This open case holds one AA cell (at most 14.5 x 50.5 mm, upright) and its circuit on the back of a toy robot; 100,000 a year. With heights from the floor and sideways positions from the midline, it mounts on a plate 30 mm wide between heights 52 and 122, with 6.9 mm sockets, 1.5 mm deep, at (-10, 73.5) and (10, 115), each for a 2.3 x 6 mm screw. A 2.6 mm square hole in the plate at (10.9, 61.5) lets a lead through. Inside go two brass contacts, 10 mm wide and 0.4 mm thick, a spring at the upper one, a slide switch at height 59.9 with holes 15 mm apart and pins facing the plate, a fuse and 1.2 mm leads; the switch is soldered after fitting. A separate lid hooks in at the top and brings a 12 mm screw, threaded 2.3 mm over its last 5 mm, which must hang free when undone.

Soldering after fitting decides the floor: a 10.6 x 5.6 mm window under the switch lets the iron reach its pins, and the mounting plate later covers it.

The case is a transparent ABS moulding, 28 x 66 mm, with 1.3 mm walls, parted on its rim. Only the two lid slots in the top wall need a slide. Spigots 6.6 mm across fit the sockets and locate it.

Low walls 14.7 mm apart keep the cell straight, and slotted keepers take the contacts. Pegs through the switch's holes and lugs over the upper contact are melted down by heat, which saves screws.

The lid screw's boss has a well 5.5 mm deep above its pilot hole. Undone, the 5 mm thread hangs there, and the well is lengthened so the lid can slide to unhook. Two slits, about 1 mm wide, pinch the 1.2 mm leads, so a tug doesn't reach the solder.

The part in CadQuery (millimetres):

```python
"""Battery case. x runs across from the midline, to the right as seen from behind the robot; y runs up from the floor.
z runs back from the front face of the 2 mm mounting plate, so the case stands on z = 2."""

import math
import cadquery as cq

DRAFT, RIB_DRAFT = 1, 0.6
PLAY, FIT = 0.1, 0.3  # one moulding tolerance, and the play on the diameter of pegs and seats
LEAD_IN = 0.3
SCREW_D = 2.3
PILOT_D, CLEAR_D, HEAD_BORE_D = 1.8, 2.5, 4.8  # for the 2.3 mm tapping screw
PLATE_T = 2
RIB_T = 1.2
TERMINAL_Z = 61.5
LEAD_HOLE_Y, LEAD_HOLE = 10.9, 2.6
LEAD_D, LEAD_GRIP, GRIP_Z, GRIP_BACK = 1.2, 1, 68, 8.5  # slits in the battery case pinch its two leads
CASE_SCREWS = [(-10, 73.5), (10, 115)]
SPIGOT_D, SPIGOT_H = 6.6, 1.5
CASE_W, CASE_FOOT, CASE_TOP, CASE_RIM, CASE_WALL = 28, 55.5, 121.5, 15.5, 1.3
LID_BACK, LID_FLAT_W = 20.5, 16
CASE_FLOOR = PLATE_T + CASE_WALL
LID_SCREW, LID_TAB_Y, LID_TAB_W = (-9.8, 68), 4.5, 4
LID_TAB_BACK, LID_TAB_T = 18.1, 1.2
LID_SCREW_L = 12
LID_THREAD_L = 5
LID_SEAT = CASE_RIM + CASE_WALL
LID_WELL_W, LID_WELL_FLOOR, LID_PILOT_FLOOR = SCREW_D + FIT, CASE_RIM - LID_THREAD_L - 0.5, LID_SEAT - LID_SCREW_L - 0.8
CELL_D = 14.3
CELL_BACK = CASE_FLOOR + CELL_D / 2
PARTITION_Z, PARTITION_T, CRADLE = 63, 1.2, (78, 110)
CONTACT_W = 10
CONTACT_SLOT = 1
KEEPER_LUG = (1.1, 1.4, 1.6)
PLUS_Z, MINUS_Z = PARTITION_Z + PARTITION_T, CASE_TOP - CASE_WALL - 0.15  # the backs of the contacts
SWITCH_Z, SWITCH_BACK, SWITCH_TRAVEL = 59.9, 15, 3
SWITCH_PLATE = (19.5, 5.7, 0.4)
SWITCH_BODY = (10.6, 5.7, 5)
SWITCH_HOLES = 15
SWITCH_PIN_L = 4.5
STAKE_D = 1.8
STAKE_HEAD_D = 3
STAKE_HEAD_H = 0.6
SOLDER_WINDOW = (10.6, 5.6)  # in the case's floor, under the switch's pins; the mounting plate covers it
SWITCH_PIN_TIP = SWITCH_BACK - SWITCH_BODY[2] - SWITCH_PIN_L


def posts(spots, d, z0, z1, angle=DRAFT):
    """Round bosses, d across at z0; they narrow by the draft towards z1."""
    height = abs(z1 - z0)
    top = d / 2 - height * math.tan(math.radians(angle))
    post = cq.Solid.makeCone(d / 2, top, height, cq.Vector(0, 0, 0), cq.Vector(0, 0, z1 - z0))
    return cq.Workplane("XY", origin=(0, 0, z0)).pushPoints(spots).eachpoint(lambda loc: post.moved(loc))


def blocks(spans, z0, z1, angle=DRAFT):
    """Walls and ribs over the spans (x0, x1, y0, y1) at z0; they narrow by the draft towards z1."""
    walls = cq.Workplane("XY")
    for x0, x1, y0, y1 in spans:
        walls = walls.union(
            cq.Workplane("XY", origin=((x0 + x1) / 2, (y0 + y1) / 2, z0))
            .rect(abs(x1 - x0), abs(y1 - y0))
            .extrude(z1 - z0, taper=angle)
        )
    return walls


def holes(spots, d, mouth, floor, lead_in=LEAD_IN, angle=0.0):
    """Cored holes from the face at mouth down to floor, with a chamfered lead-in, and draft if an angle is given."""
    r, depth = d / 2, mouth - floor
    pin = (
        cq.Workplane("XZ")
        .polyline([(0, 0), (r + lead_in, 0), *([(r, -lead_in)] if lead_in else []), (r - depth * math.tan(math.radians(angle)), -depth), (0, -depth)])
        .close()
        .revolve(360, (0, 0, 0), (0, 1, 0))
        .val()
    )
    return cq.Workplane("XY", origin=(0, 0, mouth)).pushPoints(spots).eachpoint(lambda loc: pin.moved(loc))


def pilots(spots, mouth, floor):
    """Holes in which the tapping screws cut their threads."""
    return holes(spots, PILOT_D, mouth, floor, angle=RIB_DRAFT)


def pair(x, y):
    return [(-x, y), (x, y)]


def pair_of_spans(x0, x1, y0, y1):
    return [(-x1, -x0, y0, y1), (x0, x1, y0, y1)]


def symmetric(half):
    """The closed outline of which the right half is given."""
    return [*half, *[(-x, y) for x, y in reversed(half) if x]]


def roof():
    """The lid's section."""
    half = CASE_W / 2
    return symmetric([(half, CASE_RIM), (half - 0.02, CASE_RIM + 0.8), (LID_FLAT_W / 2, LID_BACK)])


def case_room():
    room = blocks([(CASE_WALL - CASE_W / 2, CASE_W / 2 - CASE_WALL, CASE_FOOT + CASE_WALL, CASE_TOP - CASE_WALL)], CASE_RIM, CASE_FLOOR, RIB_DRAFT)
    return room.union(posts(CASE_SCREWS, HEAD_BORE_D, CASE_FLOOR, CASE_FLOOR - SPIGOT_H))


def tab_slots(reach):
    """The slots in the case's top wall that the lid's tabs hook into."""
    return (
        cq.Workplane("XY", origin=(0, 0, LID_TAB_BACK - FIT / 2))
        .pushPoints(pair(LID_TAB_Y, CASE_TOP - CASE_WALL))
        .box(LID_TAB_W + 2 * FIT, reach, LID_TAB_T + FIT, centered=(True, False, False))
    )


def solder_window():
    """The iron reaches the switch's pins through the floor; the red lead is then drawn into a slit in the case's foot."""
    y, (wide, high) = -SWITCH_TRAVEL, SOLDER_WINDOW
    slit = blocks([(y - LEAD_D / 2, y + LEAD_D / 2, CASE_FOOT - 1, CASE_FOOT + CASE_WALL + 1)], PLATE_T, SWITCH_PIN_TIP + LEAD_GRIP, 1.5)
    return slit.union(blocks([(-wide / 2, wide / 2, SWITCH_Z - high / 2, SWITCH_Z + high / 2)], PLATE_T, CASE_FLOOR))


staked = True

half, slot = CASE_W / 2, CONTACT_W / 2 + PLAY
switch_pegs, peg_top = pair(SWITCH_HOLES / 2, SWITCH_Z), SWITCH_BACK + SWITCH_PLATE[2]

end_wall = blocks([(-half, half, CASE_TOP - CASE_WALL, CASE_TOP)], CASE_RIM, LID_BACK, RIB_DRAFT).intersect(
    cq.Workplane("XZ").polyline(roof()).close().extrude(2 * CASE_TOP, both=True)
)

case = (
    blocks([(-half, half, CASE_FOOT, CASE_TOP)], CASE_RIM, PLATE_T, RIB_DRAFT)
    .edges("<Z")
    .fillet(0.5)
    .union(posts(CASE_SCREWS, SPIGOT_D, PLATE_T, PLATE_T - SPIGOT_H))
    .union(end_wall)
    .cut(case_room())
)

# partition, and the walls that keep the cell straight
case = case.union(
    blocks([(x0, x1, PARTITION_Z - 0.1, PLUS_Z) for x0, x1 in ((0.5 - half, -1.6), (1.6, 6.4))], CASE_FLOOR, CASE_RIM - 1, 0.5)
).union(blocks(pair_of_spans(CELL_D / 2 + 0.2, CELL_D / 2 + 1.5, *CRADLE), CASE_FLOOR, CELL_BACK + 1, RIB_DRAFT))

# slotted keepers for the contacts; only the cell's button reaches between the lower pair
for back, way in ((PLUS_Z, 1), (MINUS_Z, -1)):
    lip = back + way * CONTACT_SLOT
    keepers = pair_of_spans(slot, slot + 1.3, back - way * 0.5, lip + way * 1.1) + pair_of_spans(3.7, slot + 1.3, lip, lip + way * 1.1)
    case = case.union(blocks(keepers, CASE_FLOOR, CELL_BACK, 0.5))

# lugs on the upper keepers, heat-staked over the minus contact's shoulders
wide, long, high = KEEPER_LUG
spread = 2 if staked else 1
case = case.union(
    blocks(
        pair_of_spans(slot + PLAY + wide - spread * wide, slot + PLAY + wide, MINUS_Z - long, MINUS_Z + 0.5),
        CELL_BACK,
        CELL_BACK + high / spread,
    )
)

# a slit rib that grips the black lead
case = case.union(
    blocks([(CELL_D / 2 + 0.5, half - 0.5, GRIP_Z - RIB_T / 2, GRIP_Z + RIB_T / 2)], CASE_FLOOR, GRIP_BACK + 2, RIB_DRAFT)
).cut(
    blocks(
        [(LEAD_HOLE_Y - LEAD_D / 2, LEAD_HOLE_Y + LEAD_D / 2, GRIP_Z - 1, GRIP_Z + 1)],
        GRIP_BACK + 2,
        GRIP_BACK - LEAD_GRIP,
        math.degrees(math.atan((LEAD_D - LEAD_GRIP) / 4)),
    )
)

# the lid's screw boss; the undone thread hangs in its well, which is open for the lid's slide
well = (
    cq.Workplane("XY", origin=(LID_SCREW[0], LID_SCREW[1] - 1, LID_WELL_FLOOR))
    .slot2D(2 + LID_WELL_W, LID_WELL_W, 90)
    .extrude(CASE_RIM - LID_WELL_FLOOR, taper=-RIB_DRAFT)
)
case = (
    case.union(posts([LID_SCREW], 4.8, CASE_FLOOR, CASE_RIM, RIB_DRAFT))
    .union(blocks([(0.5 - half, LID_SCREW[0], LID_SCREW[1] - 1.5, LID_SCREW[1] + 1.5)], CASE_FLOOR, CASE_RIM, RIB_DRAFT))
    .cut(well)
    .cut(pilots([LID_SCREW], LID_WELL_FLOOR, LID_PILOT_FLOOR))
    .cut(posts([LID_SCREW], 2.4, PLATE_T, LID_PILOT_FLOOR, RIB_DRAFT))
)

# posts for the switch; their pegs are heat-staked over its plate
peg_length = SWITCH_PLATE[2] + (0 if staked else STAKE_HEAD_H * (STAKE_HEAD_D / STAKE_D) ** 2)
case = case.union(posts(switch_pegs, 3.1, CASE_FLOOR, SWITCH_BACK, 0.5)).union(
    cq.Workplane("XY", origin=(0, 0, SWITCH_BACK)).pushPoints(switch_pegs).circle(STAKE_D / 2).extrude(peg_length)
)
if staked:
    case = case.union(
        cq.Workplane("XY", origin=(0, 0, peg_top)).pushPoints(switch_pegs).circle(STAKE_HEAD_D / 2).extrude(STAKE_HEAD_H)
    )
case = case.cut(holes(CASE_SCREWS, CLEAR_D, CASE_FLOOR - SPIGOT_H, PLATE_T - SPIGOT_H, 0))

# ways out for the leads
case = (
    case.cut(cq.Workplane("XY", origin=(LEAD_HOLE_Y, TERMINAL_Z, PLATE_T)).rect(LEAD_HOLE, LEAD_HOLE).extrude(CASE_WALL))
    .cut(solder_window())
    .cut(tab_slots(2))
)

result = case
```
